On the right wing tip of a tailless drone stands a fin that, with its rudder, needs at least 0.025 m² of side area. Measured from the tip's leading edge on the chord plane, the tip section is 194 mm long, 13 mm high above and 11 below, with M4 threads at x = 52 and 122, z = 2.5. The rudder swings ±30° on 2 mm pins about an axis that starts at x = 147 and leans aft by 22°; its round nose is 8.4 mm across at the foot and 5.7 at the top. A servo 27 × 10 mm, with flat lugs, drives it from the inner side, and its 8.1 × 2.6 mm plug leaves through the root. Below, a 3 mm ground skid is let in from x = 28 to 138, up to z = -3, and runs on beneath the fin to x = 192; it can pass 135 N sideways, 59 mm down. Forty a year.

The fin is a hollow blade with a hinge, a servo pocket and a slot, so I sinter it in PA12. It is 208 mm high, and with the rudder its chord falls from 192 to 99 mm, which gives 0.030 m². It is 15 mm thick at the root and 9 at the top, with 1.3 mm walls and two inner ribs.

The root is solid, and its inner face spreads to the wing's own section. A sideways blow on the skid then levers against the full height of that face: 135 × 72 / 10.5 ≈ 930 N, or 460 N a screw. The heads sit in 8 mm counterbores on 10.5 mm of nylon, at about 16 MPa.

A cove 0.5 mm clear of the rudder's nose follows the hinge line, with a lug at the top for the upper pin. The servo drops into a pocket open to the inner side. An 11 × 5 mm passage through the root lets out the plug, and the loose powder after printing. The skid's slot is 3.2 mm wide, for glue.

CAD program (build123d, mm):

```python
"""Right fin: x aft and z up from the wing tip's leading edge, y outward from the fin's middle plane, which lies 7.5 mm outside its inner face."""

import functools
import math
from build123d import *

BOND = 0.1  # glue line
PLY_THIN = 3
SHEET = 1.5
CLEAR = {2: 2.4, 2.2: 2.6, 2.9: 3.4, 3: 3.4, 4: 4.5, 5: 5.5, 6: 6.6}  # screw: its clearance hole
PILOT = {2.2: 1.7, 2.9: 2.2}  # thread-forming screw: its pilot hole
TIP_SECTION = (194, 58, 13, 11)  # the wing tip's chord, place of its crest, height above and below the chord
ELEVON_CHORD = 55
KNEE_HEIGHT, EDGE_HEIGHT = {1: 8, -1: 6}, 2  # above and below the chord: the straight trailing wedge
FIN_THICK = 7.5
FIN_ROWS = [(-8, 16, 190, 7, 4.3), (0, 0, 192, FIN_THICK, 4.3), (208, 157, 256, 4.5, 3)]  # z, leading and trailing edge, half thickness at crest and hinge
FIN_WALL, FIN_SCREWS = 1.3, [(52, 2.5), (122, 2.5)]
FIN_LIP, FIN_SCREW_SEAT = -2.5, 3  # the fin ends ahead of the hinge; its screws bear outside its middle plane
FIN_LEAD_WAY = (88, 3)
FIN_PLUG_WAY = (11, 5)
RUDDER_X = 147
RUDDER_LEAN = 22
RUDDER_FOOT = 10
RUDDER = Location((RUDDER_X, 0, 0), (0, RUDDER_LEAN, 0))  # z along the rudder's hinge
RUDDER_LUG = (203, 210)
RUDDER_SERVO_AT = (-45, -0.8, 38)
TIP_SKID = [(40, -3), (28, -12), (58, -55.5, 10), (163, -59.2, 10), (192, -8 - BOND), (138, -8 - BOND), (138, -3)]
THIN_SERVO = (27, 10, 41, (35, 16), 10, 17, 6.5)  # flat lugs
ARM_RISE = 6.6


def between(a, b, share):
    return [u + (v - u) * share for u, v in zip(a, b)]


def block(xs, ys, zs, at=Location(), mode=Mode.ADD):
    """A box between these limits, in the coordinates of at."""
    with Locations(at * Pos(sum(xs) / 2, sum(ys) / 2, sum(zs) / 2)):
        Box(abs(xs[1] - xs[0]), abs(ys[1] - ys[0]), abs(zs[1] - zs[0]), mode=mode)


def boss(d, zs, *places, mode=Mode.ADD):
    """A cylinder between these limits along the z of each place."""
    with Locations(*[place * Pos(0, 0, sum(zs) / 2) for place in places or [Location()]]):
        Cylinder(d / 2, abs(zs[1] - zs[0]), mode=mode)


def bore(d, zs, *places):
    boss(d, zs, *places, mode=Mode.SUBTRACT)


def wide(size, middle=0.0):
    return (middle - size / 2, middle + size / 2)


def facing(point, way, x_dir=None):
    """The place at point whose z points that way."""
    return Location(Plane(point, x_dir=x_dir, z_dir=way))


FORE = (-1, 0, 0)
RIGHT = (0, 1, 0)
UP = (0, 0, 1)


def foil(lead, chord, crest, height, side, wall=0.0):
    """Bezier points (x, z) of one side of the wing's section: nose, back, trailing wedge and its edge."""
    nose, knee_x, tail = lead + 1.12 * wall, lead + chord - ELEVON_CHORD, lead + chord - 1.08 * wall
    top, knee, edge = height - wall, KNEE_HEIGHT[side] - wall, EDGE_HEIGHT - wall
    crest, slope = lead + crest, (KNEE_HEIGHT[side] - EDGE_HEIGHT) / ELEVON_CHORD
    run, wedge_end = knee_x - crest, (tail - edge, knee - slope * (tail - edge - knee_x))
    curves = [[(nose, 0), (nose, 0.6 * top - 0.3 * wall), (nose + 0.4 * (crest - nose), top), (crest, top)],
              [(crest, top), (crest + 0.35 * run, top), (knee_x - 0.3 * run, knee + 0.3 * run * slope), (knee_x, knee)],
              [(knee_x, knee), wedge_end], [wedge_end, (tail, edge), (tail, 0)]]
    return [[(x, side * z) for x, z in curve] for curve in curves]


def foil_wire(sides, y):
    edges = [Edge.make_bezier(*[(x, y, z) for x, z in curve]) for curves in sides for curve in curves]
    return Wire(edges if len(sides) == 2 else [*edges, Edge.make_line(edges[-1] @ 1, edges[0] @ 0)])


def fin_body(rows, wall=0.0, short=0.0):
    """Fin and rudder as one blade; with wall, the room in the fin, which ends short of the hinge."""
    wires = []
    for z, lead, trail, thick, knee in rows:
        lead, thick, knee, hinge = lead + 3 * wall, thick - wall, knee - wall, RUDDER_X + z * math.tan(math.radians(RUDDER_LEAN)) - short
        crest = lead + 0.38 * (hinge - lead)
        curves = [[(lead, 0), (lead, 0.6 * thick), (lead + 0.4 * (crest - lead), thick), (crest, thick)], [(crest, thick), ((crest + hinge) / 2, thick), (hinge, knee)]]
        curves += [[(hinge, knee), (hinge, 0)]] if wall else [[(hinge, knee), (trail, 0.6)], [(trail, 0.6), (trail, 0)]]
        wires.append(Wire([Edge.make_bezier(*[(x, side * y, z) for x, y in curve]) for side in (1, -1) for curve in curves]))
    return Solid.make_loft(wires, ruled=True)


def servo_holes(servo):
    length, _, _, (along, apart), _, _, output = servo
    return [(output - length / 2 + x, y) for x in wide(along) for y in sorted(set(wide(apart)))]


def lead_height(servo):
    """Where the lead leaves the end of the case: near its bottom, or between the flat lugs."""
    return (servo[4] - servo[5]) / 2 if servo == THIN_SERVO else 4 - servo[5]


RUDDER_SERVO = RUDDER * facing(RUDDER_SERVO_AT, UP, FORE)
RUDDER_LUG_AT = [RUDDER_SERVO * facing((x, THIN_SERVO[1] / 2, z + (THIN_SERVO[4] - THIN_SERVO[5]) / 2), RIGHT) for x, z in servo_holes(THIN_SERVO)]


def fin_row(z):
    return between(FIN_ROWS[1], FIN_ROWS[2], z / FIN_ROWS[2][0])


def rudder_nose(gap, mode):
    """The cone about the hinge that is the rudder's nose, and with a gap the fin's cove."""
    length = (FIN_ROWS[2][0] + 6) / math.cos(math.radians(RUDDER_LEAN))
    with Locations(RUDDER):
        Cone(FIN_ROWS[1][4] - 0.1 + gap, FIN_ROWS[2][4] - 0.15 + gap, length, align=(Align.CENTER, Align.CENTER, Align.MIN), mode=mode)


@functools.cache
def make_right_fin():
    length, width, over, _, top, bottom, output = THIN_SERVO
    middle = output - length / 2
    with BuildPart() as bay:
        block((FIN_LIP, 80), (-10, 10), (-30, 260), RUDDER)
        rudder_nose(0.5, Mode.ADD)
        boss(2 * FIN_ROWS[1][4] + 0.9, (0, RUDDER_FOOT + 4), RUDDER)  # relief at the cove's foot
        block((0, 300), (-10, 10), (-60, RUDDER_FOOT - 1.2), mode=Mode.SUBTRACT)
    with BuildPart() as room:
        add(fin_body([fin_row(12), fin_row(FIN_ROWS[2][0] - 2)], FIN_WALL, 8))
        block(wide(over + 4, middle), (-10, 10), (-bottom - 3, top + ARM_RISE + 3), RUDDER_SERVO, Mode.SUBTRACT)
        for z in (100, 150):  # ribs
            block((FIN_ROWS[2][1] * z / FIN_ROWS[2][0] + 25, 300), (-10, 10), wide(FIN_WALL, z), mode=Mode.SUBTRACT)
    with BuildPart() as fin:
        add(fin_body(FIN_ROWS))
        root = Face(foil_wire([foil(0, *TIP_SECTION[:2], height, side) for side, height in ((1, TIP_SECTION[2]), (-1, TIP_SECTION[3]))], -FIN_THICK))
        extrude(root, amount=FIN_THICK - PLY_THIN / 2 - 2 * BOND, dir=RIGHT)
        add([bay.part, room.part], mode=Mode.SUBTRACT)
        boss(5.4, RUDDER_LUG, RUDDER)
        block((-6, 0), wide(4.4), RUDDER_LUG, RUDDER)
        bore(2.05, (-20, RUDDER_LUG[1]), RUDDER)
        block(wide(length + 0.6, middle), (-width / 2, 10), (-bottom - 0.3, top + ARM_RISE + 0.8), RUDDER_SERVO, Mode.SUBTRACT)
        block(wide(18), (1, 10), (top + 2, top + ARM_RISE + 0.8), RUDDER_SERVO, Mode.SUBTRACT)
        block(wide(over + 0.6, middle), (width / 2 - SHEET, 10), (-bottom - 0.3, top + 0.3), RUDDER_SERVO, Mode.SUBTRACT)
        bore(PILOT[2.2], (-7.2, 0), *RUDDER_LUG_AT)
        (way_x, way_z), (long, short) = FIN_LEAD_WAY, FIN_PLUG_WAY  # the servo's plug and the loose powder leave through the root
        block(wide(long, way_x), (-10, short / 2), wide(long, way_z + 1), mode=Mode.SUBTRACT)
        block(wide(long, way_x), wide(short), (way_z, way_z + 14), mode=Mode.SUBTRACT)
        block((output - 1, output + 13), wide(short), wide(long - 1, lead_height(THIN_SERVO)), RUDDER_SERVO, Mode.SUBTRACT)
        for x, z in FIN_SCREWS:
            bore(CLEAR[4], (-10, 10), facing((x, 0, z), RIGHT))
            bore(8, (FIN_SCREW_SEAT, 10), facing((x, 0, z), RIGHT))
        block((TIP_SKID[1][0] - 1, TIP_SKID[-1][0] + BOND), wide(PLY_THIN + 2 * BOND), (-12, TIP_SKID[0][1] + BOND), mode=Mode.SUBTRACT)
    return fin.part


result = make_right_fin()
```
